Below the last blades of a vacuum pump's aluminium rotor, a smooth spinning cylinder has to drag gas down through a grooved stator. It is carried by the rotor's rim, 151.96 mm in diameter and 16 mm long below a shoulder; the stator's bore is 161.4 mm and runs from 1.5 to 68 mm below that shoulder. The rotor turns at 33,000 rpm, can warm by 100 K and may wander 0.15 mm sideways when it lands in its emergency bearings, and the cylinder must not touch the stator even then. We need 300 a year.

At 3,456 rad/s this part loads itself, so density and growth decide the material. I take a hoop-wound glass-fibre tube and turn it to size: bore 152 mm, outside 160 mm, 68 mm long, ending level with the stator. At a mean radius of 78 mm the speed is 270 m/s and the hoop stress 2,000 × 270² = 146 MPa. With a modulus near 40 GPa it grows 0.28 mm on the radius, and about 0.05 more when hot. Of the 0.7 mm gap, 0.22 mm is left after a 0.15 mm landing. Over the lap the hot rim pushes the tube out to about 0.35 mm, and 0.2 mm is left.

The bore leaves 0.02 mm all round the rim for adhesive over the 16 mm lap. When cold at full speed, the glass wants to grow about 0.1 mm more than the rim, which puts up to 2.7 MPa of tension on the bond from the glass over the lap alone. The free 52 mm below flares out and pulls too. With an axial modulus near 10 GPa it adds up to 25 N per mm of circumference, so the mean over the lap is up to (2.7 × 16 + 25) / 16 = 4.3 MPa, and the lower edge, which is peeled, takes more. Warming the aluminium relieves the bond again. The joint has to be proved by a spin test, run cold, and its lower edge checked for cracks afterwards.

CAD program (build123d, mm):

```python
"""Skirt. z = 0 is its lower end; the rotor's shoulder is at z = 68."""

from collections import namedtuple
from build123d import *

EDGE = 0.5


def ring(inner, outer, height):
    return [(inner, 0), (outer, 0), (outer, height), (inner, height)]


Row = namedtuple("Row", "root height angle thick count")
LOWER = Row(80, 4, 20, 0.8, 50)
SKIRT_BORE = 76
SKIRT_H = 68
SKIRT = ring(SKIRT_BORE, LOWER.root, SKIRT_H)


def half_section(points, edge=EDGE):
    """A turned section, counter-clockwise in (r, z), with its square outer corners broken."""
    corners = [b for a, b, c in zip(points[-1:] + points, points, points[1:] + points[:1])
               if b[0] > 0 and (Vector(b) - Vector(a)).normalized().cross((Vector(c) - Vector(b)).normalized()).Z > 0.999]
    with BuildSketch(mode=Mode.PRIVATE) as sketch:
        Polygon(*points, align=None)
        if edge:
            chamfer([v for v in sketch.vertices() if any((Vector(v) - Vector(c)).length < 1e-4 for c in corners)], edge)
    return sketch.face()


def turned(points, edge=EDGE, mode=Mode.ADD):
    revolve(Plane.XZ * half_section(points, edge), Axis.Z, mode=mode)


section = SKIRT
edge = EDGE

with BuildPart() as part:
    turned(section, edge)

result = part.part
```
